The bending link of a welding robot's wrist: it swings in a fork, and the torch flange turns in front of it. Datum: where the bend axis (y, left) meets the torch axis (x, forward).

- Fork faces: y 37 and −72, on round bosses 98 across about the bend axis. Beyond these the fork's arms stand back at y 54 and −75.
- Left hub of the bend drive: 50 pilot, end at y 34, six M5 on a 19 circle. A 10 × 4 bearing sits behind it.
- Right trunnion: 50 pilot, end at y −69, four M4 at x ±9, z ±16.5.
- Torch flange's bearing cap: joint at x 66.
- Flange gear: 85.4 across, x 58 to 65. Its pinion runs in a 35 mm eccentric cartridge at y −49, x 22 to 55, set from above. Bevel gears lie behind it.
- Torch cable: 20 thick, through a 50 passage along x. It swings 90° one way and 135° the other.
- Smaller neighbours: a shaft seal 54 × 60 × 3 behind the flange gear, at x 54 to 57; an M6 grease nipple from above, at x 6, y −45; a 4 mm gauge pin through the left cheek at x −37, which sets the bend's zero.

Load: 10 kg at 197 mm from the bend axis; drive peak 43 N m. 1,500 a year, one per robot.

The cable wants an open middle and the gears want a closed room, so the body is lopsided. A slot 51 to 55 mm wide lets the cable bend between two cheeks. The left cheek is about 10 mm thick and carries the hub and the small bearing behind it. The right one is about 45 mm thick and houses the cartridge and bevels.

It is A356, sand cast and drawn along the torch axis, with the metal fed over the thick cheek. The slot's edges are rounded by 3 mm, since the cable rubs there. So is the passage's mouth in the slot's floor, at x 50: the bore alone would leave a sharp edge there, and the cable bends over its top and bottom. This round is milled after the bore, from behind through the open slot, with a long ball cutter, since the floor lies 96 mm in. The wall there is 4 mm thick, so 1 mm of straight bore is left between the round and the shaft seal's seat.

The cheeks are milled to y 36 and −71 and clear the fork by 1 mm each side. Pilots 2 mm deep centre hub and trunnion. The cartridge's seat, the gear room and the cap's joint face are all cut from the front in one set-up, which keeps pinion and flange gear parallel. Two M5 threads from above hold the screws that rock and lock the cartridge. Six M4 threads and two dowel holes take the cap.

CAD program (FreeCAD, mm):

```python
"""Wrist body."""

import math
import FreeCAD as App
import Part
from FreeCAD import Vector


def ring(diameter, count, start=0, at=(0, 0)):
    turns = [math.radians(start + 360 * k / count) for k in range(count)]
    return [(at[0] + diameter / 2 * math.cos(t), at[1] + diameter / 2 * math.sin(t)) for t in turns]


def grid(us, vs):
    return [(u, v) for u in us for v in vs]


def corners(*points):
    """The outline of an anticlockwise polygon (u, v, corner radius)."""
    circles = []
    for before, (u, v, r), after in zip(points[-1:] + points[:-1], points, points[1:] + points[:1]):
        a, b = (Vector(p[0] - u, p[1] - v, 0).normalize() for p in (before, after))
        centre = Vector(u, v, 0) + (a + b) * (r / abs(a.cross(b).z))
        circles.append((centre.x, centre.y, r))
    return circles


def oblong(u0, u1, v0, v1, r):
    return corners((u0, v0, r), (u1, v0, r), (u1, v1, r), (u0, v1, r))


def inset(outline, by):
    return [(u, v, r - by) for u, v, r in outline]


PASSAGE = 50  # clear bore for the torch cable
DRAFT = 1.2
PITCH = {3: 0.5, 4: 0.7, 5: 0.8, 6: 1, 8: 1.25, 10: 1.5, 12: 1.75, 16: 2}
SMALL_ZERO_PIN = 4
B_ZERO = -37  # the pin goes in from the torch cable's slot
FLEXSPLINE_SCREWS = ring(19, 6)
B_HUB_START = 34  # a sleeve in its bore centres the flexspline
PILOT_BEARING_Y = 30
PILOT_BEARING = (5, 10, 4)
CHEEK_R, SLOT_HALF, CHEEK_LEFT, CHEEK_RIGHT = 47, 26, 36, -71
BLOCK_X = (53, 66)
JACK = (-(14 + 84) / 2, 0)  # the pinion shaft in the thick cheek
WRIST_BLOCK = [(0, 0, 52), (-55, 28, 16), (-55, -28, 16), (-4, -50, 18)]
CAP_SCREWS = [(-60, 31), (-60, -31), (-4, -58), *ring(95, 1, -25), *ring(95, 1, 35), *ring(95, 1, 95)]
CAP_DOWELS = [(-44, 36), (-28, -48)]
TRUNNION_SCREWS = grid((-9, 9), (-16.5, 16.5))
ECCENTRIC = 0.2
CARTRIDGE_FLAT_X = 38
CARTRIDGE_SEAT, CARTRIDGE_SCREWS = (JACK[0], ECCENTRIC), grid((CARTRIDGE_FLAT_X,), (JACK[0] - 7, JACK[0] + 7))


def point(side, level, u=0, v=0):
    return Vector(*{"X": (level, u, v), "Y": (u, level, v), "Z": (u, v, level)}[side[-1]])


def outward(side):
    return -1 if side[0] == "-" else 1


def spot(side, level, u=0, v=0):
    """A place on a face, with z out of it and x along u."""
    x, z = point(side, 0, 1), point(side, outward(side))
    return App.Placement(point(side, level, u, v), App.Rotation(x, z.cross(x), z, "ZXY"))


def arcs(outline):
    """Start, middle and end of the arc that each circle gives to an outline."""
    normals = []
    for a, b in zip(outline, outline[1:] + outline[:1]):
        du, dv = b[0] - a[0], b[1] - a[1]
        normals.append(math.atan2(dv, du) - math.acos((a[2] - b[2]) / math.hypot(du, dv)))
    out = []
    for (u, v, r), first, last in zip(outline, normals[-1:] + normals[:-1], normals):
        turn = (last - first) % math.tau
        out.append([(u + r * math.cos(first + f * turn), v + r * math.sin(first + f * turn)) for f in (0, 0.5, 1)])
    return out


def rim(outline, side, level):
    bends = [[point(side, level, *p) for p in arc] for arc in arcs(outline)]
    edges = []
    for bend, following in zip(bends, bends[1:] + bends[:1]):
        if (bend[0] - bend[2]).Length > 1e-5:
            edges.append(Part.Arc(*bend).toShape())
        edges.append(Part.LineSegment(bend[2], following[0]).toShape())
    return Part.Wire(edges)


def prism(outline, side, start, end):
    return Part.Face(rim(outline, side, start)).extrude(point(side, end - start))


def mound(outline, side, start, end, edge):
    """A drafted body: full size at start, smaller at end, where its edge is rounded."""
    lean = abs(end - start) * math.tan(math.radians(DRAFT))
    solid = Part.makeLoft([rim(outline, side, start), rim(inset(outline, lean), side, end)], True, True)
    top = [e for e in solid.Edges if abs(e.CenterOfMass.dot(point(side, 1)) - end) < 1e-4]
    return solid.makeFillet(edge, top)


def spun(points):
    """A body of revolution about z through (radius, z)."""
    outline = [Vector(r, 0, z) for r, z in points]
    return Part.Face(Part.makePolygon(outline + outline[:1])).revolve(Vector(0, 0, 0), Vector(0, 0, 1), 360)


def skim(side, level, outline, height=4):
    """A machined flat."""
    return prism(outline, side, level, level + outward(side) * height)


def bore(side, level, d, depth, at=(0, 0), lead=0):
    r = d / 2
    mouth = [(r, -lead), (r + lead + 0.2, 0.2)] if lead else [(r, 0.2)]
    solid = spun([(0, -depth), (r, -depth), *mouth, (0, 0.2)])
    return solid.transformed(spot(side, level, *at).toMatrix())


def holes(side, level, points, d, depth, kind, head=0, sink=0):
    """Tapped or reamed holes."""
    r = d / 2
    drilled_depth = depth + {"reamed": 1, "tapped": 2 * PITCH[d]}[kind]
    core = r - {"reamed": 0.1, "tapped": PITCH[d] / 2}[kind]
    floor = [(0, -drilled_depth - core * math.tan(math.radians(20))), (core, -drilled_depth)]
    wall = [(core, -depth), (r, -depth)]
    mouth = [(r, 0), (head / 2, 0), (head / 2, sink + 0.2), (0, sink + 0.2)] if head else [(r, 0.2), (0, 0.2)]
    hole = spun(floor + wall + mouth)
    return [hole.transformed(spot(side, level, *p).toMatrix()) for p in points]


WRIST_CUTS = [
    skim("+X", BLOCK_X[1], oblong(-80, 58, -74, 58, 3)),  # cap face
    bore("+X", BLOCK_X[1], 87, 9, lead=0.5),  # ring gear room
    bore("+X", 57, 60, 3),  # shaft seal seat
    bore("+X", 54, PASSAGE, 22),  # cable passage
    bore("+X", BLOCK_X[1], 35, 44.5, CARTRIDGE_SEAT),  # cartridge seat
    bore("+X", 21.5, 32, 32, JACK),  # bevel room
    *holes("+X", BLOCK_X[1], CAP_SCREWS, 4, 8.5, "tapped"),  # cap screws
    *holes("+X", BLOCK_X[1], CAP_DOWELS, 4, 6, "reamed"),  # cap dowels
    skim("+Y", CHEEK_LEFT, oblong(-62, BLOCK_X[0], -64, 64, 11), 18),  # left cheek
    bore("+Y", CHEEK_LEFT, 50, 2, lead=0.3),  # hub pilot
    bore("+Y", B_HUB_START, PILOT_BEARING[1], PILOT_BEARING[2]),  # pilot bearing seat
    bore("+Y", PILOT_BEARING_Y, 8.4, 0.8),  # room for its inner ring
    *holes("+Y", CHEEK_LEFT, [(B_ZERO, 0)], SMALL_ZERO_PIN, 10, "reamed"),  # zero pin B
    *holes("+Y", B_HUB_START, FLEXSPLINE_SCREWS, 5, 10, "tapped"),  # flexspline screws
    skim("-Y", CHEEK_RIGHT, oblong(-55, 75, -55, 55, 3)),  # right cheek
    bore("-Y", CHEEK_RIGHT, 50, 2, lead=0.3),  # trunnion pilot
    bore("-Y", CHEEK_RIGHT + 2, 19, 12),  # bevel pinion way
    *holes("-Y", CHEEK_RIGHT + 2, TRUNNION_SCREWS, 4, 9, "tapped"),  # trunnion screws
    *holes("+Z", 39, CARTRIDGE_SCREWS, 5, 25, "tapped", 9, 9),  # cartridge screws
    *holes("+Z", CHEEK_R - 12, [(6, JACK[0] + 4)], 6, 23, "tapped", 14, 13),  # grease port T
]


def wrist_casting():
    face = BLOCK_X[1] + 2
    part = prism([(0, 0, CHEEK_R - 1), (face, -CHEEK_R - 0.5, 0), (face, CHEEK_R + 0.5, 0)], "Y", CHEEK_RIGHT - 5, CHEEK_LEFT + 5)  # cheeks
    part = part.common(prism(corners((-50, CHEEK_RIGHT - 1.3, 0), (face, CHEEK_RIGHT - 3.5, 0), (face, CHEEK_LEFT + 3.5, 0), (-50, CHEEK_LEFT + 1.3, 0)), "Z", -60, 60))
    part = part.cut(prism(corners((-70, -SLOT_HALF - 2, 5), (BLOCK_X[0] - 3, 0.5 - SLOT_HALF, 18), (BLOCK_X[0] - 3, SLOT_HALF - 0.5, 18), (-70, SLOT_HALF + 2, 5)), "Z", -60, 60))  # slot for the torch cable
    # the slot's edges, without the upright ones inside it
    slot = [e for e in part.Edges if abs(e.CenterOfMass.y) <= SLOT_HALF + 2 and e.CenterOfMass.x < BLOCK_X[0] - 2.5 and e.BoundBox.XLength + e.BoundBox.YLength > 1]
    part = part.makeFillet(3, slot)
    return part.fuse(mound(WRIST_BLOCK, "X", face, BLOCK_X[0], 3)).removeSplitter()


def middle(edge):
    return edge.valueAt(sum(edge.ParameterRange) / 2)


part = wrist_casting().cut(WRIST_CUTS).removeSplitter()
curved = [e for e in part.Edges if not e.Degenerated and not isinstance(e.Curve, Part.Line)]
mouth = [e for e in curved if abs(math.hypot(middle(e).y, middle(e).z) - PASSAGE / 2) < 0.01 and middle(e).x < BLOCK_X[0] - 2.5]
part = part.makeFillet(3, mouth)  # the torch cable bends over the passage's mouth in the slot's floor

result = part
Part.show(result)
```
